Eight spring contacts lie with their legs on top of a circuit board, and the plug pushes them up, off the board. This part holds the row together and takes that push.
- Datum: port centre line, jack face, top of board; mm.
- Legs: pitch 1.02, 0.45 thick, underside 0.05 up. They are 0.45 wide, widening to 0.6 from 8.3 to 8.6 deep, and end at 9.3. Solder covers 4.65 to 7.1 deep.
- Board: 12.5 wide.
- Two pegs, 1.03 diameter, come up through the board at 5.2 either side, 8.7 deep, to 1.1 high.
- Metal roof: 1.59 up at 8.7 deep.
- Push: up to 1.9 N a contact, 15 N in all.
- Passes through reflow soldering at 250 °C with the contacts; V-0.
- 600,000 a year.

Reflow at 250 °C rules out PBT, which melts near 225. PPS-GF40 melts at about 280 and is V-0 as it is. The bar is insert-moulded over the eight legs while they are still on their strip, which fixes the pitch.

It spans 7.45 to 9.95 deep, clear of the solder, and the board's full 12.5 width. It grips the last 1.85 of each leg; the widened ends lock in the plastic. Feet at both sides stand on the board and hold the legs 0.05 up, the room for solder.

Three ribs on top lead the 15 N into the metal roof. The middle one just reaches it, and the outer two are 0.05 higher, so that they bear without play. Their sides slope 30 degrees, which leaves narrow crests that give.

The peg seats are hexagons, 1.0 across flats. A 1.03 peg presses on six flats, which yield without splitting the bar.

CAD program (CadQuery, mm):

```python
"""Contact bar. z = 0 is the lower edge of the jack's face, 13.8 below the top of the board."""

from math import cos, radians, sin, tan
import cadquery as cq

LENGTH = 32
SEAM = LENGTH / 2
DRAFT = 0.5
SLOPE = tan(radians(DRAFT))
EDGE_R = 0.3
CRUSH = 0.05
PITCH, WAYS = 1.02, 8
POCKET_Z = (12.1, 15.45)
CONTACT_W, CONTACT_T = 0.45, 0.45
LEG_END = 9.3
HAIRPIN_W = 0.6
LEG_WAIST_Y = (4.7, 5.2, 8.3, 8.6)
SOLDER_T = 0.05
BAR_Y, BAR_TOP, BAR_FOOT_X = (7.45, 9.95), 15.1, 4.3
BAR_RIB, BAR_RIB_X, BAR_RIB_BEVEL = (0.7, 1.6), 4.08, 30
PEG_AT = (5.2, 8.7)
PEG_SEAT = 1
BOARD_W = 12.5
BOARD_T = 0.8
BOARD_Z = 13
LEG_Z = BOARD_Z + BOARD_T + SOLDER_T
WAY_X = [(way - (WAYS - 1) / 2) * PITCH for way in range(WAYS)]
SIDES = (-1, 1)
PEGS = [(side * PEG_AT[0], PEG_AT[1]) for side in SIDES]

LEG_WIDTHS = [*zip(LEG_WAIST_Y, (HAIRPIN_W, CONTACT_W, CONTACT_W, HAIRPIN_W)), (LEG_END, HAIRPIN_W)]


def make_leg():
    """Soldered leg of a contact, with its waist."""
    right = [(width / 2, y) for y, width in LEG_WIDTHS]
    left = [(-x, y) for x, y in reversed(right)]
    return cq.Workplane("XY", origin=(0, 0, LEG_Z)).polyline(right + left).close().extrude(CONTACT_T)


roof = POCKET_Z[1] - (SEAM - PEG_AT[1]) * SLOPE

# its feet leave the legs room for solder
bar = (
    cq.Workplane("XZ", origin=(0, BAR_Y[0], 0))
    .polyline([
        (-BOARD_W / 2, LEG_Z - SOLDER_T),
        (-BAR_FOOT_X, LEG_Z - SOLDER_T),
        (-BAR_FOOT_X, LEG_Z),
        (BAR_FOOT_X, LEG_Z),
        (BAR_FOOT_X, LEG_Z - SOLDER_T),
        (BOARD_W / 2, LEG_Z - SOLDER_T),
        (BOARD_W / 2, BAR_TOP),
        (-BOARD_W / 2, BAR_TOP),
    ])
    .close()
    .extrude(BAR_Y[0] - BAR_Y[1])
    .edges("|Z and (<X or >X)")
    .fillet(EDGE_R)
)

# ribs, which lead the plug's force into the housing's roof
for x, top in (-BAR_RIB_X, roof + CRUSH), (0, roof), (BAR_RIB_X, roof + CRUSH):
    rib = (
        cq.Workplane("XY", origin=(x, PEG_AT[1], BAR_TOP))
        .rect(*BAR_RIB)
        .extrude(top - BAR_TOP, taper=BAR_RIB_BEVEL)
    )
    bar = bar.union(rib)

# seats for the pegs: hexagons, whose flats give without splitting the bar
seat_r = PEG_SEAT / 2 / cos(radians(30))
seat_corners = [(seat_r * cos(radians(a)), seat_r * sin(radians(a))) for a in range(30, 390, 60)]
seat = cq.Workplane("XY").polyline(seat_corners).close().extrude(BAR_TOP)
for x, y in PEGS:
    bar = bar.cut(seat.translate((x, y, 0)))

leg = make_leg()
for x in WAY_X:
    bar = bar.cut(leg.translate((x, 0, 0)))

result = bar
```
